On the front of a vacuum gauge, this label is a rough guide to the settings of the trip adjuster, which turns through 270°. It goes into a flat recess 37 mm square and 0.6 mm deep and must not stand proud of it. Counted anticlockwise from three o'clock, the main settings fall at 189, 129, 57 and −40° and the lesser ones at 203, 152, 82 and −10°. The scale has to stay legible after years of handling and wiping with alcohol, on 5,000 gauges a year.

Wiping wears off surface ink, so the scale is cut into the material. I take adhesive-backed PET sheet 0.5 mm thick: the marks go 0.3 mm deep and still leave 0.2 mm, and the face lies 0.1 mm below the edge of the recess. One laser set-up hatches the scale and then cuts the outline, so the two always line up and no die is needed.

The label is 35 mm square, which leaves 1 mm all round for placing it by hand, and its 2.5 mm corners are less likely to lift than sharp ones.

The dial is a band from 7 to 8.8 mm radius over 270°, the adjuster's own turn, with the gap at the bottom. Main ticks are 1.8 mm wide and reach 10.8 mm; lesser ones are 1 mm wide and reach 9.9 mm, so the two kinds differ at a glance.

CAD program (FreeCAD, mm):

```python
"""Scale label."""

import FreeCAD as App
import Part
from FreeCAD import Vector

LABEL = 35
LABEL_R = 2.5
SCALE_T = 0.5  # thick enough to take the engraved scale
SCALE_Y, SCALE_IN, SCALE_OUT, SCALE_ARC, SCALE_DEPTH = -3, 7, 8.8, 270, 0.3
TICKS = [(a, 1.8, 10.8) for a in (189, 129, 57, -40)] + [(a, 1, 9.9) for a in (203, 152, 82, -10)]


def label(thickness):
    film = Part.makeBox(LABEL, LABEL, thickness, Vector(-LABEL / 2, -LABEL / 2, 0))
    corners = [
        e for e in film.Edges
        if e.BoundBox.XLength < 0.01 and e.BoundBox.YLength < 0.01
    ]
    return film.makeFillet(LABEL_R, corners)


film = label(SCALE_T)

start, end = 90 - SCALE_ARC / 2, 90 + SCALE_ARC / 2
outer = Part.makeCircle(SCALE_OUT, Vector(0, 0, 0), Vector(0, 0, 1), start, end)
inner = Part.makeCircle(SCALE_IN, Vector(0, 0, 0), Vector(0, 0, 1), start, end)
band = Part.Wire([
    outer,
    Part.makeLine(outer.Vertexes[1].Point, inner.Vertexes[1].Point),
    inner,
    Part.makeLine(inner.Vertexes[0].Point, outer.Vertexes[0].Point),
])
scale = Part.Face(band).extrude(Vector(0, 0, SCALE_DEPTH))

ticks = []
for angle, width, radius in TICKS:
    tick = Part.makeBox(
        radius - SCALE_IN - 1, width, SCALE_DEPTH, Vector(SCALE_IN + 1, -width / 2, 0)
    )
    ticks.append(tick.rotated(Vector(0, 0, 0), Vector(0, 0, 1), angle))

scale = scale.multiFuse(ticks).removeSplitter()
scale = scale.translated(Vector(0, SCALE_Y, SCALE_T - SCALE_DEPTH))

result = film.cut(scale).removeSplitter()
Part.show(result)
```
